A robot arm's plastic cover is clamped at its nose by the same screws that hold a metal bellows seat on top. Something must support the cover from inside, so that the plastic is not crushed and the screws stay tight. Datum: the inner face of the cover's nose, z = 0, on the lift shaft's axis.

- Cover: 3 mm ABS with a 64 mm hole; inside radius 44.5 at the nose.
- On the cover lies a gasket, 0.8 mm when squeezed, and on that the bellows seat, which has a 56 mm bore.
- Six hexagon posts, 7 mm across flats, end at z = -5 on an 80 mm circle from 30°. M4 screws pass from the seat into them.
- A 40 mm nut turns in the middle, and the bellows' air must flow past it.
- 600 a year.

The screws' load should run through metal only. So the ring has a raised spigot, 3.8 mm high, which is the cover's 3 mm plus the squeezed gasket's 0.8. The bellows seat comes to rest on it. Not all of the load takes that way, though: the screws stand 8.5 mm outside the spigot, so they bend the seat and the flange toward each other and squeeze the plastic and gasket somewhat further, the more so the harder they are tightened. They are therefore tightened to 1 N m only, which is about 1.25 kN each. That pull falls if the plastic and gasket settle, so medium threadlocker keeps the screws from turning out. A small drop goes into each post's thread before the cover is put on, and none on the screws, because the liquid can crack ABS. If the plastic had to bear all 7.5 kN, it would see 3 MPa on its 2,500 mm², and ABS yields at about 40.

The spigot is 63 mm in diameter, which leaves 0.5 mm round it in the cover's hole for moulding tolerance.

Below it a flange, 87 mm across and 5 mm thick, fills the gap down to the posts and supports the cover's nose over nearly its whole inside. Six 4.5 mm holes pass the screws.

The bore is 56 mm, the same as the seat's. Round the 40 mm nut it leaves about 1,200 mm² for the bellows' air.

All its faces are round, so it is turned from 6061-T6 tube, drilled in a jig and anodised.

CAD program (OpenSCAD, mm):

```openscad
// Cover ring.

$fn = 192;
eps = 0.01;

CLEARANCE = 4.5;  // M4
LEAD_IN = 0.5;
GASKET = 0.8;
COVER_WALL = 3;
TOWER_HOLE_R = 32;
END_SCREWS = [for (k = [0:5]) 40 * [cos(30 + 60 * k), sin(30 + 60 * k)]];
SEAT_BORE_R = 28;
// the cover's nose lies on this ring, whose spigot stops the bellows seat
COVER_RING_R = 43.5;
COVER_RING_T = 5;

function toward(a, b, d) = a + (b - a) * d / norm(b - a);

// A turned outline of [r, z, size] corners; a size above 0 chamfers that corner.
function chamfered(points) =
    let (n = len(points), p = [for (c = points) [c[0], c[1]]])
    [for (k = [0:n - 1], q = points[k][2] > 0
        ? [toward(p[k], p[(k + n - 1) % n], points[k][2]),
           toward(p[k], p[(k + 1) % n], points[k][2])]
        : [p[k]]) q];

RING_SPIGOT = [TOWER_HOLE_R - 0.5, COVER_WALL + GASKET];
COVER_RING = [
    [SEAT_BORE_R, -COVER_RING_T, LEAD_IN],
    [COVER_RING_R, -COVER_RING_T, 0.3],
    [COVER_RING_R, 0, LEAD_IN],
    [RING_SPIGOT[0], 0, 0],
    [RING_SPIGOT[0], RING_SPIGOT[1], LEAD_IN],
    [SEAT_BORE_R, RING_SPIGOT[1], LEAD_IN]
];

difference() {
    rotate_extrude()
        polygon(chamfered(COVER_RING));

    for (place = END_SCREWS)
        translate([place[0], place[1], -COVER_RING_T - eps])
            cylinder(d = CLEARANCE, h = COVER_RING_T + 2 * eps, $fn = 96);
}
```
